This plate is the floor of a 60 kg indoor robot, 200 a year; from the midpoint between the wheels (x across, y rearward, mm) it carries below it four casters at (±95, ±226) with 60 mm plates and M6 screws on a 46 mm square, and hinge blocks at (±133, -160) and (±83, -160) with M6 screws 36 apart in y. On top stand 20 × 40 posts with M5 screws at (±110, ±40) and (±110, ±60), M6 pillars at (±108, ±182) and 20 mm buffers at (±160, 52), while M4 screws enter at (±116, ±159), (±109, ±150) and (±15, -161.5), M5 at (±56, 240), and M5 from below at (±45, -245). Swing arms pass at x ±145 to ±175 ahead of y 35, motor leads rise at (±106, 0), screw heads hang at (±26, 235 and 249), and two casters may bear 590 N at y -251.

Everything meets here, so I want one flat piece that takes threads and puts weight low. Steel S235, 8 mm thick, gives an M6 screw about seven turns without nuts and weighs about 8.7 kg. It is laser-cut, drilled and tapped in a jig, and powder coated.

The length of 514 mm reaches 1 mm past the casters' plates. Only at the four 30 mm corners do their own corners, rounded to 6 mm, stand out by 0.35 mm, which does no harm. The width of 282 mm leaves 4 mm to each swing arm. Only at the buffers do two tabs reach out, to x ±172, behind the arms' low part. Bays of 49 × 48 mm in the long edges let the motor leads up, and two slots 12 mm wide at the rear edge clear the hanging screw heads.

With 590 N at y -251, the lever to the posts' edge at y -70 is 181 mm, so the plate bends with 107 Nm. Over 282 × 8² / 6 = 3,008 mm³ that is 36 MPa. Further in, the bays leave only 184 mm of width, or 184 × 8² / 6 = 1,963 mm³. If the posts' feet take no bending, the plate has 590 N × 201 mm = 119 Nm at the front posts' middle, y -50, which fades to nothing at the rear posts' middle, y 50. At the bays' front edge, y -24, 88 Nm is left, which makes 45 MPa, still far below the yield of 235 MPa.

The part in CadQuery (millimetres):

```python
"""Base plate."""

import cadquery as cq

SIDES = (-1, 1)


def pair(x, y=0):
    return [(side * x, y) for side in SIDES]


def corners(x, y, centre=(0, 0)):
    return [(centre[0] + i * x, centre[1] + j * y) for j in SIDES for i in SIDES]


CLEAR = {2.5: 2.9, 3: 3.4, 4: 4.5, 5: 5.5, 6: 6.6}
SKIRT_STOPS = pair(45, -245)
BASE, BASE_T = (282, 514, 30), 8
CASTERS = corners(95, 226)
CASTER_HOLES = 23
CASTER_SCREWS = [at for centre in CASTERS for at in corners(CASTER_HOLES, CASTER_HOLES, centre)]
ARM_LENGTH = 160
PIVOT_BLOCK_HOLES = [(0, -18), (0, 18)]
OUTER_BLOCK_X = 133
INNER_BLOCK_X = 83
PIVOT_BLOCKS_AT = pair(OUTER_BLOCK_X, -ARM_LENGTH) + pair(INNER_BLOCK_X, -ARM_LENGTH)
PIVOT_SCREWS = [(x, y + hole) for x, y in PIVOT_BLOCKS_AT for _, hole in PIVOT_BLOCK_HOLES]
BUFFER_Y = 52
CABLE_BAY, BUFFER_TAB = (98, 48, 4), (344, 28, 4)
BATTERY_Y = 50
TONGUE = (190, 50)
TAIL_SCREWS = pair(56, 240)
KEEPER_Y = BATTERY_Y - TONGUE[0] - 4.5
KEEPER_SCREWS = pair(15, -17)
DROP_AT = (124, -168)
DROP_TURN = 40
DROP_FEET = [(0, 12), (0, 23)]
DOCK_NOTCH = (12, 60)
CONTACT_X = 26
PROFILE = 20
POST_X, POST_Y = 110, 50
POSTS = corners(POST_X, POST_Y)
POST_CORES = [(x, y + side * PROFILE / 2) for x, y in POSTS for side in SIDES]
PILLARS = corners(108, 182)


def rounded_plate(width, height, radius):
    return cq.Workplane("XY").rect(width, height).extrude(BASE_T).edges("|Z").fillet(radius)


def shifted(points, centres):
    return [(x + u, y + v) for u, v in centres for x, y in points]


def in_plan(places, points):
    """Where the points of each place lie, seen from above."""
    return [(place * cq.Location((x, y, 0))).toTuple()[0][:2] for place in places for x, y in points]


TURNED = cq.Location((0, 0, 0), (0, 0, 1), 180)
DROP_BRACKETS = [
    half * cq.Location((side * DROP_AT[0], DROP_AT[1], 0), (0, 0, 1), side * DROP_TURN)
    for half in (cq.Location(), TURNED)
    for side in SIDES
]
DROP_SCREWS = in_plan(DROP_BRACKETS, DROP_FEET)
BASE_THREADS = {
    6: CASTER_SCREWS + PIVOT_SCREWS,
    5: TAIL_SCREWS,
    4: DROP_SCREWS + shifted(KEEPER_SCREWS, [(0, KEEPER_Y)]),
}

plate = rounded_plate(*BASE).union(rounded_plate(*BUFFER_TAB).translate((0, BUFFER_Y + 2, 0)))
for x, y in pair(BASE[0] / 2):
    plate = plate.cut(rounded_plate(*CABLE_BAY).translate((x, y, 0)))
plate = (
    plate.pushPoints(pair(CONTACT_X, BASE[1] / 2))
    .slot2D(DOCK_NOTCH[1], DOCK_NOTCH[0], 90)
    .cutBlind(BASE_T)
)
plate = plate.pushPoints(PILLARS).circle(CLEAR[6] / 2).cutBlind(BASE_T)
plate = plate.pushPoints(POST_CORES + SKIRT_STOPS).circle(CLEAR[5] / 2).cutBlind(BASE_T)
for thread, points in BASE_THREADS.items():
    plate = plate.pushPoints(points).circle(thread / 2).cutBlind(BASE_T)

result = plate
```
